Between the two side plates of a robot arm's link, 40 mm apart, something must hold the servo that rolls the gripper. The servo's shaft points forward and its case stands on end: 23 x 12 mm, M2 ear holes 28 mm apart, put in from behind, shaft first. Taking the middle of the case as datum, both side plates have slots 4.2 mm high and 3.2 mm wide, centred 13 mm above and below; the plates are 3 mm thick and end 17.7 mm above the datum. The left side plate is fitted last, while its horn is being started on another servo's spline. The wrist servo stalls at 0.18 N m, and gripper and load add a bending moment of about 0.04 N m. The kit sells 1,000 a year and is built by pupils.

I make this a 3 mm acrylic cross plate, laser-cut, 40 mm wide to fill the gap and 34.5 mm high. That height puts 2.1 mm of material beyond each ear hole and stays below the tops of the side plates.

The window is 23.3 x 12.3 mm. It has no notch for the lead, because the servo comes from behind with its shaft first and the lead never goes through. At stall the ear screws take 0.18 / 0.028 = 6.4 N each.

Two chamfered tabs, 4 mm wide, enter each side plate. Those on the right are 3 mm long and place the plate, but with 0.2 mm of play in their slots they don't hold it: a hand keeps it there until the left side plate is on. Those on the left are only 2 mm long, so the last side plate can find its spline before it has to find the tabs.

CAD program (build123d, mm):

```python
"""Wrist plate, drawn lying flat. The origin is the middle of the servo's case, on the plate's rear face; x points down, y to the left, z forward."""

from build123d import *

T = 3  # clear acrylic
TAB = 4
TAB_LEAD_IN = 0.8
LATE_TAB = 2  # shorter tabs toward the left side plate, which is fitted last and so has only one part to catch at a time
M2_HOLE = 2.2
LINK_POST = 40
SERVO_L = 23
SERVO_W = 12
EAR_PITCH = 28
WINDOW = (SERVO_L + 0.3, SERVO_W + 0.3)
LEAD_NOTCH = (1.6, 4.6)  # deep, wide: passes the flat lead where a servo goes in bottom first
WRIST_PLATE_H = 34.5
WRIST_TAB_Z = 13


def servo_cutout(lead_notch=False):
    """Window and ear holes of an SG90, about the middle of its case. The notch for the lead is at +X, and opens into that ear's hole."""
    with BuildSketch() as cutout:
        Rectangle(*WINDOW)
        with PolarLocations(EAR_PITCH / 2, 2):
            Circle(M2_HOLE / 2)
        if lead_notch:
            with Locations((WINDOW[0] / 2, 0)):
                RectangleRounded(2 * LEAD_NOTCH[0], LEAD_NOTCH[1], 0.6)
            Rectangle(EAR_PITCH / 2, M2_HOLE, align=(Align.MIN, Align.CENTER))
    return cutout.sketch


def tabbed_outline(width, height, tabs_at, lid_tab=T):
    """A plate that stands between two others, with two chamfered tabs toward each; the one fitted last comes from +Y, where the tabs are lid_tab long."""
    with BuildSketch() as outline:
        Rectangle(width, height)
        with Locations((0, (lid_tab - T) / 2)), GridLocations(2 * tabs_at, 0, 2, 1):
            Rectangle(TAB, T + height + lid_tab)
        rows = outline.vertices().group_by(Axis.Y)
        chamfer(rows[0] + rows[-1], TAB_LEAD_IN)
    return outline.sketch


with BuildPart() as plate:
    extrude(tabbed_outline(WRIST_PLATE_H, LINK_POST, WRIST_TAB_Z, LATE_TAB), amount=T)
    extrude(servo_cutout(), amount=T, mode=Mode.SUBTRACT)

result = plate.part
```
